The drum joins a pipe cutter's rolling shaft to its nose, and houses the arm's lift drive. Distances run forward from the shaft's flange face; heights from the roll axis.

- Flange: 55 mm; four M6 threads and two 5 mm dowels on a 37 mm circle; leads through its centre.
- Fixed collar behind: 101 mm across, face at −8. Its four M5 screws, about 43.8 mm off the axis, must stay reachable.
- Nose joint at 64: M5 screws at ±24, height −33; M4 at ±17, height 40. Watertight.
- Lift shaft: crosswise at 51, height 25, in two bushes of 20 mm, 1.5 kN each. Links turn 32 mm either side of the middle.
- Its sector: 40.6 mm radius, 14 mm wide, in a plastic guard 17.4 mm wide.
- Worm housing: 36 mm, lengthwise at height −24.5, from 11.5 forward; held by an M6 set screw from below, at 43.
- Earth wire: M4 screw at 7.5, height 33, in a blind hole.
- Roll torque 38 N m. Sewage outside. 60 a year.

A round blank suits a part that rolls in a pipe, so I turn it from stainless 303 at 100 mm diameter, just under the collar, and mill the rooms from the front.

The rear recess fits over the flange, whose O-ring seals there. Two dowels carry the roll torque: 38 / 0.037 is about 1 kN each, or 52 MPa. The screws only clamp, with their heads inside the dry room.

The worm housing's bore leaves 7.5 mm of wall below. The housing's set screw passes through that wall into the dry room, so its thread is set in sealant. An 18 mm slot above it clears the sector and its guard, and widens at mid-height for leads and connectors. Flats at 31 mm let the links pass and leave the bushes 22 mm of solid seat on each side. The front face has a groove for a 1.5 mm O-ring that runs inside all four nose screws.

One 9 mm hole runs lengthwise outside the sealed room. Rolling the drum brings it over each collar screw in turn.

CAD program (CadQuery, mm):

```python
"""Drum. Its x runs rearward, with the shaft's flange face at x = -122; y runs across and z up from the roll axis."""

from math import cos, radians, sin
import cadquery as cq

NEAR, FAR = -1, 1
SIDES = (NEAR, FAR)
RUN = 0.05
LEAD_IN = 0.5
DOWEL_FIT = 0.03
DOWEL_DEPTH = 7
PITCH = {2: 0.4, 2.5: 0.45, 3: 0.5, 4: 0.7, 5: 0.8, 6: 1, 8: 1.25, 14: 2}
CLEAR = {2: 2.4, 2.5: 2.9, 3: 3.4, 4: 4.5, 5: 5.5, 6: 6.6, 8: 9}
COUNTERBORE = {3: 6.5, 4: 8, 5: 9.5, 6: 11}
THIN_GROOVE = (2, 1.15)
ROLL_FLANGE = -122
ROLL_FLANGE_D = 55
ROLL_PCD = 37
KEY_HOLE = (36, -25)
DRUM_EARTH = (-129.5, 0, 33)
EARTH_TAP = 7
DRUM_D, DRUM_REAR, DRUM_FRONT, DRUM_FLOOR, HEAD_W, DRUM_FLAT = 100, -114.5, -186, -133.5, 31, -158
DRUM_SCREW_SEAT, DRUM_HOLE, DRUM_ROOF = ROLL_FLANGE - 5.5, 22, 40
NOSE_SCREWS = (24, -33)
PLATE_SCREWS = (17, 40)
PLATE_TAP = 7.2
UPPER_PIVOT = (-173, 25)
WORM_MODULE = 2
WORM_D = 23
WORM_TEETH = 38
SECTOR_R = WORM_MODULE * WORM_TEETH / 2
WORM_OFFSET = WORM_D / 2 + SECTOR_R
WORM_HOUSING_D = 36
HOUSING_SCREW = 8
BUSH_D = 20
SLOT_W = 9
WORM_Z = UPPER_PIVOT[1] - WORM_OFFSET


def polar(r, angle):
    return r * cos(radians(angle)), r * sin(radians(angle))


def circle_of(count, pcd, start=0):
    return [polar(pcd / 2, start + 360 * k / count) for k in range(count)]


def outline(*corners):
    """A closed outline; a corner is (u, v) or (u, v, radius)."""
    wire = cq.Wire.makePolygon([cq.Vector(*c[:2]) for c in corners], close=True)
    for u, v, radius in (c for c in corners if len(c) > 2):
        corner = min(wire.Vertices(), key=lambda p: (p.Center() - cq.Vector(u, v)).Length)
        wire = wire.fillet2D(radius, [corner])
    return wire


def oblong(y0, y1, z0, z1, start, end, radius=7.5):
    """A block with rounded corners, running along x from start to end."""
    return (
        cq.Workplane("YZ", origin=(start, (y0 + y1) / 2, (z0 + z1) / 2))
        .rect(y1 - y0, z1 - z0)
        .extrude(end - start)
        .edges("|X")
        .fillet(radius)
    )


def drill(body, x, places, *steps):
    """Stepped holes along x, (diameter, depth) from the mouth; a negative depth runs forward."""
    for d, depth in steps:
        body = body.cut(cq.Workplane("YZ", origin=(x, 0, 0)).pushPoints(places).circle(d / 2).extrude(depth))
    return body


def tap(body, x, places, d, depth):
    """Blind threads, with their tap drill two and a half pitches deeper."""
    pitch = PITCH[d]
    return drill(body, x, places, (d, depth), (round((d - pitch) * 20) / 20, depth + 2.5 * pitch))


def nose_ring_path():
    """Runs round the rooms of drum and nose, and inside their screws."""
    side = [(20.5, WORM_Z - 20.5, 20), (20.5, -20, 10), (28.8, -8, 8), (28.8, 10, 8), (12, 18, 6), (12, 43, 10)]
    return outline(*side, *[(-y, *rest) for y, *rest in side[::-1]])


def head_room():
    """Room for the worm housing, the sector, the leads and the flange screws."""
    return (
        cq.Workplane("YZ", origin=(DRUM_FRONT, 0, WORM_Z))
        .circle(WORM_HOUSING_D / 2)
        .extrude(DRUM_FLOOR - DRUM_FRONT)
        .union(oblong(-24.5, 26.5, -9, 9, DRUM_FRONT, DRUM_FLOOR))
        .union(oblong(-SLOT_W, SLOT_W, WORM_Z, DRUM_ROOF, DRUM_FRONT, DRUM_FLOOR))
        # The four inward corners where the rooms meet
        .edges("|X")
        .edges(cq.selectors.BoxSelector((DRUM_FRONT, -9.5, -9.5), (DRUM_FLOOR, 9.5, 9.5)))
        .fillet(2)
    )


def drum_blank():
    r, recess = DRUM_D / 2, (ROLL_FLANGE_D + RUN) / 2
    return (
        cq.Workplane("XY")
        .polyline([
            (DRUM_FRONT, 0),
            (DRUM_FRONT, r - LEAD_IN),
            (DRUM_FRONT + LEAD_IN, r),
            (DRUM_REAR - LEAD_IN, r),
            (DRUM_REAR, r - LEAD_IN),
            (DRUM_REAR, recess + 0.8),
            (DRUM_REAR - 0.8, recess),
            (ROLL_FLANGE, recess),
            (ROLL_FLANGE, DRUM_HOLE / 2),
            (DRUM_FLOOR - 1, DRUM_HOLE / 2),
            (DRUM_FLOOR - 1, 0),
        ])
        .close()
        .revolve(360, (0, 0, 0), (1, 0, 0))
    )


def make_drum():
    x, z = UPPER_PIVOT
    drum = drum_blank()

    flat = outline((DRUM_FLAT, 60), (DRUM_FLAT, z - 13, 12), (DRUM_FLAT - 24, -60), (DRUM_FRONT, -60), (DRUM_FRONT, 60))
    beside = cq.Workplane("XZ", origin=(0, -HEAD_W, 0)).placeSketch(cq.Sketch().face(flat)).extrude(60 - HEAD_W)
    drum = drum.cut(beside).cut(beside.mirror("XZ"))

    drum = drum.cut(head_room())
    # A channel behind the sector's guard, for the earth wire and its screw
    drum = drum.cut(oblong(-SLOT_W, SLOT_W, 0, DRUM_ROOF, DRUM_FLOOR, DRUM_EARTH[0]))
    drum = tap(drum, DRUM_EARTH[0], [DRUM_EARTH[1:]], 4, EARTH_TAP)

    path = nose_ring_path()
    groove = (
        cq.Sketch()
        .face(path.offset2D(THIN_GROOVE[0] / 2)[0])
        .face(path.offset2D(-THIN_GROOVE[0] / 2)[0], mode="s")
    )
    drum = drum.cut(cq.Workplane("YZ", origin=(DRUM_FRONT, 0, 0)).placeSketch(groove).extrude(THIN_GROOVE[1]))

    # Bush bore across the head, with a lead at each mouth
    lead, r = 0.3, BUSH_D / 2
    bore = (
        cq.Workplane("XY", origin=(x, 0, z))
        .polyline([
            (0, -HEAD_W),
            (r + lead, -HEAD_W),
            (r, -HEAD_W + lead),
            (r, HEAD_W - lead),
            (r + lead, HEAD_W),
            (0, HEAD_W),
        ])
        .close()
        .revolve(360, (0, 0, 0), (0, 1, 0))
    )
    drum = drum.cut(bore)

    drum = drill(drum, ROLL_FLANGE, circle_of(2, ROLL_PCD, 45), (5 + DOWEL_FIT, -DOWEL_DEPTH))
    drum = drill(drum, DRUM_REAR, [KEY_HOLE], (9, DRUM_FRONT - DRUM_REAR))  # turned to each collar screw, it lets a key reach it

    # Where the set screw that holds the worm housing enters the drum
    drum = drum.cut(cq.Workplane("XY", origin=(x + HOUSING_SCREW, 0, -DRUM_D / 2)).circle(3).extrude(DRUM_D / 2 + WORM_Z))

    drum = drill(drum, DRUM_FLOOR, circle_of(4, ROLL_PCD), (COUNTERBORE[6], DRUM_SCREW_SEAT - DRUM_FLOOR), (CLEAR[6], ROLL_FLANGE - DRUM_FLOOR))
    drum = tap(drum, DRUM_FRONT, [(way * NOSE_SCREWS[0], NOSE_SCREWS[1]) for way in SIDES], 5, 11.5)
    drum = tap(drum, DRUM_FRONT, [(way * PLATE_SCREWS[0], PLATE_SCREWS[1]) for way in SIDES], 4, PLATE_TAP)
    return drum


result = make_drum()
```
